- Carries one motor of a quadcopter. This is the front left arm; the other three corners mirror it. 6,000 a year in all.
- Datum: frame centre, x outward along the arm, y to its left, in mm.
- Motor at (147, 0): flat base 25.4 across, four M3 screws from below on a 19 mm circle, at 45° to the arm. A 7.8 mm washer and a screw head turn at its centre and reach 1.8 below the base.
- Inner end: clamped between two flat plates by M3 screws at (31.6, 0.1) and (12.6, −5.1). The plates' edges cross the arm near x = 37.
- A 2 mm hex key must pass at (21.5, −2.1).
- The aircraft's centre line runs through the datum at −50.5°. The arm opposite may be touched there, not crossed.
- Three 2.2 mm motor wires lie along the top.
- Full thrust: 25 N upward at the motor. Crashes are common.

Mirrored corners need not mean two parts. A flat arm with plain through holes can be turned over, so one routed outline serves all four.

The material is 6 mm woven carbon-fibre epoxy laminate, with fibres along the arm. At the outer clamp screw the bending stress is 25 N × 115 mm over 13.6 × 6²/6 mm³, about 35 MPa. Phenolic sheet costs less and stands that, but it is not stiff: the motor would rise about 6 mm at full thrust.

Nor is it fit for crashes. Phenolic sheet breaks at about 100 MPa, so some 70 N at the motor would snap the arm, only five times the 14 N that the aircraft weighs with its pack. At about 500 MPa and 50 GPa the carbon laminate bears some 350 N, 25 times the weight, and the motor rises under 1 mm. A hard crash can still break it. Carbon also conducts, so the routed edges are smoothed, and the motor wires must keep their insulation whole.

Width follows the bending moment, from under 12 mm at the neck behind the motor to over 16 mm at the clamp. The motor end widens round its four 3.2 mm holes, and an 8.5 mm central hole clears the turning washer by 0.35 mm.

At the root, a short straight edge lies on the aircraft's centre line and butts against the opposite arm. A 3.2 mm hole between the clamp screws passes the key.

The model, in OpenSCAD:

```openscad
// Arm. One shape serves all four corners: two are turned over.
//
// The origin is on the motor's axis at mid-thickness, with x outward; the frame's centre is at x = -147.
// The clamp screws, the stack and the root are given from the frame's centre, with x to the aircraft's nose.

$fn = 96;

MOTOR_X = 93.5;
MOTOR_Y = 113.5;
REACH = norm([MOTOR_X, MOTOR_Y]);
ARM_ANGLE = atan2(MOTOR_Y, MOTOR_X);
ARM_T = 6;  // woven carbon-fibre epoxy laminate, with fibres along x
M3_CLEAR = 3.2;
OUTER_BOLT = [20, 24.5];
INNER_BOLT = [12, 6.5];
STACK = 30.5;  // standard 30.5 mm flight stack
MOTOR_PCD = 19;  // standard 19 mm motor pattern
MOTOR_RELIEF = 8.5;
NECK = [-26, 5.8];
SHANK = [-100, 7.7];
// corners are [x, y, radius]
ARM_EDGE = [
    [23.5, 0, 5], [7, 12.2, 3], [0, 10.3, 10], [-8, 12.5, 4], [-19, 5.6, 20],
    [NECK.x, NECK.y, 0], [SHANK.x, SHANK.y, 0], [-111, 8.5, 10]
];
ARM_ROOT = [[22, 13, 10], [15, 0, 1], [7.5, 0, 1], [7, 6.5, 3], [11.5, 26.5, 10]];  // about the frame's centre; neighbours butt on y = 0
TIP_HOLE_X = 13.5;
TIP_HOLE_D = 5.5;

// The other edge, back towards the first corner, which lies on the axis and is left out.
function flipped(corners) =
    [for (i = [len(corners) - 1 : -1 : 1]) [corners[i].x, -corners[i].y, corners[i].z]];

function polar(r, angle) = r * [cos(angle), sin(angle)];

// A point of the frame's front left quadrant, in the coordinates of the arm.
function on_arm(x, y) = [
    x * cos(ARM_ANGLE) + y * sin(ARM_ANGLE) - REACH,
    y * cos(ARM_ANGLE) - x * sin(ARM_ANGLE)
];

// The points of the arc that rounds corner p between its neighbours a and b.
function rounded(a, p, b, r) =
    r == 0 ? [p] :
    let (
        d = (p - a) / norm(p - a),
        e = b - p,
        turn = atan2(cross(d, e), d * e),
        side = sign(turn),
        centre = p - d * r * tan(abs(turn) / 2) + side * r * [-d.y, d.x],
        start = atan2(d.y, d.x) - side * 90,
        steps = max(2, ceil(abs(turn) * $fn / 360))
    )
    [for (k = [0 : steps]) centre + polar(r, start + turn * k / steps)];

module outline(corners) {
    n = len(corners);
    xy = [for (c = corners) [c.x, c.y]];
    polygon([
        for (i = [0 : n - 1])
            each rounded(xy[(i + n - 1) % n], xy[i], xy[(i + 1) % n], corners[i].z)
    ]);
}

module hole(position, d) {
    translate(position) circle(d = d);
}

MOTOR_HOLES = [for (k = [0 : 3]) polar(MOTOR_PCD / 2, 45 + 90 * k)];

root = [
    for (i = [len(ARM_ROOT) - 1 : -1 : 0])
        let (c = ARM_ROOT[i], p = on_arm(c.x, c.y)) [p.x, p.y, c.z]
];

module arm() {
    linear_extrude(height = ARM_T, center = true)
        difference() {
            outline(concat(ARM_EDGE, root, flipped(ARM_EDGE)));
            for (p = concat(MOTOR_HOLES, [on_arm(OUTER_BOLT.x, OUTER_BOLT.y), on_arm(INNER_BOLT.x, INNER_BOLT.y)]))
                hole(p, M3_CLEAR);
            hole(on_arm(STACK / 2, STACK / 2), M3_CLEAR);  // a key passes to the stack screw
            hole([TIP_HOLE_X, 0], TIP_HOLE_D);
            hole([0, 0], MOTOR_RELIEF);
        }
}

arm();
```
